- Job: keeps a floor robot's dust (0.25 L or more) and mop water (0.12 L or more) apart; pulls out rearward.
- Datum: robot's centre on the floor; x right, y forward, z up.
- Bay: 163.6 wide, stop at y −53.9, ledges at z 12. A lid closes the top at z 52.
- Robot's skin: radius 157.5 at z 21, 155.5 at z 70. Belly bevel: z 9 at radius 143 to z 20 at 157.5.
- Dirty air: front, 52 × 18 seal at x 0, z 39.
- Filter, 58 × 34 × 19 deep: from the left, at y −87.5, z 33. The fan seals round it.
- Pump air: right, y −86, z 46, 4 mm valve.
- Emptying flap: rear, 59.4 × 25, on a 2 × 65 pin at y −150.5, z 48.5.
- Mop hangs at (±38, −72), z 7.2. Drip valves, 4 mm: (38, −97), (70, −97).
- Suction up to 20 kPa; 150,000 a year.

Air, filter, pump and flap meet the bin on four different sides. I make it an open-topped tray, injection moulded in ABS, with one slide per side. ABS also lets the lid be welded on for a tight tank.

A 2 mm wall at x 31 divides it, leaving about 0.3 L for dust and 0.15 L for water. The outside is 163 mm wide, 0.3 mm clear of the bay on each side, and its back follows the robot's skin and belly.

The inlet is 50 × 16 mm, just inside the seal. The filter slides into a framed pocket and rests on a grille of five windows. The flap closes a port 48 × 15 mm from a recess, and its pin drops into two slots from above.

The floor is 2 mm and the front wall 2.2. The dust room's floor has the widest span, about 92 mm. If the whole 20 kPa reached it, it would see 0.4 × 0.02 × 92² / 2² = 17 MPa, which ABS can bear. Rounded floor corners let dust slide out. The mop's two studs are blind, so their screws cannot leak.

CAD program (FreeCAD, mm):

```python
"""Bin."""

import math

import FreeCAD as App
import Part
from FreeCAD import Vector

WALL = 2.0
DRAFT = 0.6
CORNER_R = WALL / 2  # inside corners between walls
PILOT = 2.3
BOSS = 6.2
BODY_R = 157.5
SHOULDER_R = 155.5
BELLY_R = 143.0
BELLY_Z = 9.0
SEAM_Z = 21.0
SHOULDER_Z = 70.0
TOP_Z = 78.0
BELLY_SLOPE = (SEAM_Z - 1 - BELLY_Z) / (BODY_R - BELLY_R)
PIN_D = 2.0
THROAT_W, THROAT_H, THROAT_Z = 52.0, 18.0, 39.0
BIN_HALF, BIN_FRONT_Y, BIN_FLOOR_Z, BIN_RIM_Z, BIN_TOP_Z = 81.5, -54.0, 12.2, 52.0, 54.0
DIVIDER_X = 31.0
PORT_HALF, PORT_SILL_Z = 30.0, 23.0
SEAT_Y = -147.4
FLAP_PIN_Y = -150.5
FLAP_PIN_Z = 48.5
FLAP_PIN_L = 65.0
PORT_BORE = (-24.0, 24.0, 27.0, 42.0)
FILTER_Y = -87.5
FILTER_W = 58.0
FILTER_Z = 16.0
FILTER_BACK_X = -59.5
VALVE_D = 4.0
VALVE_SEAT_X = 80.4
MOP_STUDS = [(38, -72), (-38, -72)]
MOP_STUD_Z = 7.2
DRIPS = [(38, -97), (70, -97)]
PUMP_Y = -86.0
PUMP_Z = 46.0

UP = Vector(0, 0, 1)
UPRIGHT = App.Placement()
# sketched in (y, z) and (x, z); ALONG_Y counts toward -y
ALONG_X = App.Placement(Vector(0, 0, 0), App.Rotation(Vector(1, 1, 1), 120))
ALONG_Y = App.Placement(Vector(0, 0, 0), App.Rotation(Vector(1, 0, 0), 90))


def both(*points):
    """The points and their mirror images across x = 0."""
    return [(side * x, y) for x, y in points for side in (1, -1)]


# An outline is a counterclockwise list of rounded corners (x, y, r, a0, a1):
# centre, radius (negative where the corner points inward), and the directions
# of the outward normal where the corner starts and ends.
def rect(x0, x1, y0, y1, r):
    return [
        (x1 - r, y1 - r, r, 0, 90),
        (x0 + r, y1 - r, r, 90, 180),
        (x0 + r, y0 + r, r, 180, 270),
        (x1 - r, y0 + r, r, 270, 360),
    ]


def centred(x, y, w, h, r):
    return rect(x - w / 2, x + w / 2, y - h / 2, y + h / 2, r)


def corner_point(corner, angle, z, inset):
    x, y, r = corner[:3]
    a = math.radians(angle)
    return Vector(x + (r - inset) * math.cos(a), y + (r - inset) * math.sin(a), z)


def drafted(outline, z0, z1, draft=DRAFT, on=UPRIGHT, r=0.0):
    """The outline drawn from z0 to z1, where it is narrower by the draft and its edges are rounded to r."""
    # from the lower level to the upper one, so that the side faces look outward
    levels = sorted([(z0, 0.0), (z1, abs(z1 - z0) * math.tan(math.radians(draft)))])
    faces = []
    rims = [[], []]
    for corner, following in zip(outline, outline[1:] + outline[:1]):
        x, y, _, a0, a1 = corner
        starts = [corner_point(corner, a0, *level) for level in levels]
        middles = [corner_point(corner, (a0 + a1) / 2, *level) for level in levels]
        stops = [corner_point(corner, a1, *level) for level in levels]
        nexts = [corner_point(following, following[3], *level) for level in levels]
        faces.append(Part.makeLine(starts[0], starts[1]).revolve(Vector(x, y, 0), UP, a1 - a0))
        for k in range(2):
            rims[k].append(Part.Arc(starts[k], middles[k], stops[k]).toShape())
        if (nexts[0] - stops[0]).Length > 1e-6:
            faces.append(Part.Face(Part.makePolygon([stops[0], nexts[0], nexts[1], stops[1], stops[0]])))
            for k in range(2):
                rims[k].append(Part.makeLine(stops[k], nexts[k]))
    faces += [Part.Face(Part.Wire(rim)) for rim in rims]
    solid = Part.Solid(Part.Shell(faces))
    if r:
        solid = solid.makeFillet(r, [e for e in solid.Edges if abs(e.CenterOfMass.z - z1) < 1e-3])
    return solid.transformed(on.toMatrix())


def bosses(points, d, z0, z1, draft=DRAFT):
    height = abs(z1 - z0)
    tip = d / 2 - height * math.tan(math.radians(draft))
    way = UP if z1 > z0 else -UP
    return [Part.makeCone(d / 2, tip, height, Vector(x, y, z0), way) for x, y in points]


def turned(*points):
    """The solid that a profile of (r, z) points sweeps round z, its seam toward -y."""
    profile = [Vector(0, -r, z) for r, z in points]
    return Part.Face(Part.makePolygon(profile + profile[:1])).revolve(Vector(0, 0, 0), UP, 360)


def wall_r(z):
    """Radius of the robot's side wall."""
    return BODY_R + (SHOULDER_R - BODY_R) * (z - SEAM_Z) / (SHOULDER_Z - SEAM_Z)


def belly_cut():
    """All that lies under the bevel of the robot's belly."""
    return turned(
        (BELLY_R - 2, BELLY_Z - 2 * BELLY_SLOPE),
        (BODY_R + 4, BELLY_Z - 2 * BELLY_SLOPE),
        (BODY_R + 4, SEAM_Z - 1 + 4 * BELLY_SLOPE),
    )


BIN_INNER_R = wall_r(BIN_TOP_Z) - WALL
FILTER_H = BIN_RIM_Z - WALL - FILTER_Z
PIN_SLOTS = both((FLAP_PIN_L / 2 - 1.5, FLAP_PIN_Y))
ROOM_R = 2.0  # upright corners of the rooms


def direction(x, y):
    return math.degrees(math.atan2(y, x)) % 360


def round_wall(x0, x1):
    """The round outer wall of a room, with the corners at its ends centred on x0 and x1."""
    y0, y1 = [-math.sqrt((BIN_INNER_R - ROOM_R) ** 2 - x ** 2) for x in (x0, x1)]
    a0, a1 = direction(x0, y0), direction(x1, y1)
    return [(x0, y0, ROOM_R, 180, a0), (0, 0, BIN_INNER_R, a0, a1), (x1, y1, ROOM_R, a1, 360)]


def bin_bowl(floor):
    """All that lies over the bin's floor, which bends up along the belly's bevel."""
    knee = BELLY_R + (floor - BELLY_Z - 2.5) / BELLY_SLOPE
    bowl = turned((0, floor), (knee, floor), (knee + 20, floor + 20 * BELLY_SLOPE), (knee + 20, TOP_Z), (0, TOP_Z))
    return bowl.makeFillet(3, [e for e in bowl.Edges if abs(e.Length - 2 * math.pi * knee) < 1e-3])


floor = BIN_FLOOR_Z + WALL
tray = drafted(rect(-BIN_HALF, BIN_HALF, -170, BIN_FRONT_Y, 1.5), BIN_FLOOR_Z, BIN_RIM_Z)
tray = tray.common(turned((0, 0), (BODY_R, 0), (BODY_R, SEAM_Z), (wall_r(BIN_TOP_Z), BIN_TOP_Z), (0, BIN_TOP_Z)))
tray = tray.cut(belly_cut()).removeSplitter()

# dust room and water tank, round the frames of the port and the filter
side_x = BIN_HALF - 2.2 - ROOM_R
front_y = BIN_FRONT_Y - 2.2 - ROOM_R
port_x, port_y = PORT_HALF + 4.2, SEAT_Y + WALL
filter_x, filter_y = FILTER_BACK_X + 1.8, FILTER_Y - FILTER_W / 2 - 1.8
dust_x = DIVIDER_X - 1 - ROOM_R
dust_room = [
    (dust_x, front_y, ROOM_R, 0, 90),
    (filter_x + ROOM_R, front_y, ROOM_R, 90, 180),
    (filter_x - 1, filter_y + 1, -1, 180, 90),
    (-side_x, filter_y - ROOM_R, ROOM_R, 90, 180),
    *round_wall(-side_x, -port_x - ROOM_R),
    (-port_x + 1, port_y - 1, -1, 360, 270),
    (dust_x, port_y + ROOM_R, ROOM_R, 270, 360),
]
# the tank's corner at the divider runs straight into the corner of the port's frame
tank_x = DIVIDER_X + 1 + ROOM_R
nook_y = port_y - 1 + math.sqrt((ROOM_R + 1) ** 2 - (tank_x - port_x + 1) ** 2)
nook_a = direction(port_x - 1 - tank_x, port_y - 1 - nook_y)
tank = [
    (side_x, front_y, ROOM_R, 0, 90),
    (tank_x, front_y, ROOM_R, 90, 180),
    (tank_x, nook_y, ROOM_R, 180, nook_a),
    (port_x - 1, port_y - 1, -1, nook_a, 180),
    *round_wall(port_x + ROOM_R, side_x),
]
for plan in (dust_room, tank):
    room = drafted(plan, BIN_RIM_Z, floor - 1).common(bin_bowl(floor)).removeSplitter().Solids[0]
    floors = [face for face in room.Faces if face.BoundBox.ZMax < BIN_RIM_Z - 10]
    floor_edges = [edge for face in floors for edge in face.Edges]
    rim = [edge for edge in floor_edges if sum(edge.isSame(other) for other in floor_edges) == 1]
    tray = tray.cut(room.makeFillet(CORNER_R, rim)).removeSplitter()
inlet = centred(0, THROAT_Z, THROAT_W - 2, THROAT_H - 2, 3)
tray = tray.cut(drafted(inlet, -BIN_FRONT_Y - 1, -BIN_FRONT_Y + 4, 0, ALONG_Y))

# emptying port: recess for the flap, its seat, and slots for its pin
recess = rect(-PORT_HALF - 0.3, PORT_HALF + 0.3, -170, SEAT_Y + 0.2, 1.2)
tray = tray.cut(drafted(recess, BIN_RIM_Z, PORT_SILL_Z, r=0.7)).removeSplitter()
below = rect(-PORT_HALF - 2, PORT_HALF + 2, -170, SEAT_Y, 1.5)
tray = tray.cut(drafted(below, BIN_FLOOR_Z, PORT_SILL_Z - 2.6, r=CORNER_R)).removeSplitter()
tray = tray.cut(drafted(rect(*PORT_BORE, 3), -SEAT_Y - 4, -SEAT_Y + 1, 0, ALONG_Y))
slot_z = FLAP_PIN_Z - PIN_D / 2
for x, y in PIN_SLOTS:
    tray = tray.cut(Part.makeBox(3.2, PIN_D, BIN_RIM_Z - slot_z, Vector(x - 1.6, y - PIN_D / 2, slot_z)))
tray = tray.removeSplitter()

# filter pocket with its grille
filter_mid_z = FILTER_Z + FILTER_H / 2
filter_pocket = centred(FILTER_Y, filter_mid_z, FILTER_W, FILTER_H, 3)
tray = tray.cut(drafted(filter_pocket, -BIN_HALF - 1, FILTER_BACK_X, on=ALONG_X, r=CORNER_R))
for k in range(5):
    opening = centred(FILTER_Y + 11.2 * (k - 2), filter_mid_z, 9.4, FILTER_H - 4, 1)
    tray = tray.cut(drafted(opening, FILTER_BACK_X - 1, FILTER_BACK_X + 4, 0, ALONG_X))
tray = tray.removeSplitter()

# seats of the tank's valves, and two blind studs on which the mop plate hangs
for d, x in ((VALVE_D, BIN_HALF - 4), (VALVE_D + 2, VALVE_SEAT_X)):
    tray = tray.cut(Part.makeCylinder(d / 2, BIN_HALF + 1 - x, Vector(x, PUMP_Y, PUMP_Z), Vector(1, 0, 0)))
for x, y in DRIPS:
    tray = tray.cut(Part.makeCylinder(VALVE_D / 2, WALL, Vector(x, y, BIN_FLOOR_Z)))
for stud in bosses(MOP_STUDS, BOSS, floor - 0.5, floor + 3.5) + bosses(MOP_STUDS, BOSS, BIN_FLOOR_Z, MOP_STUD_Z):
    tray = tray.fuse(stud)
tray = tray.removeSplitter()
for bore in bosses(MOP_STUDS, PILOT + 0.1, MOP_STUD_Z, floor + 2):
    tray = tray.cut(bore)

result = tray.removeSplitter()
Part.show(result)
```
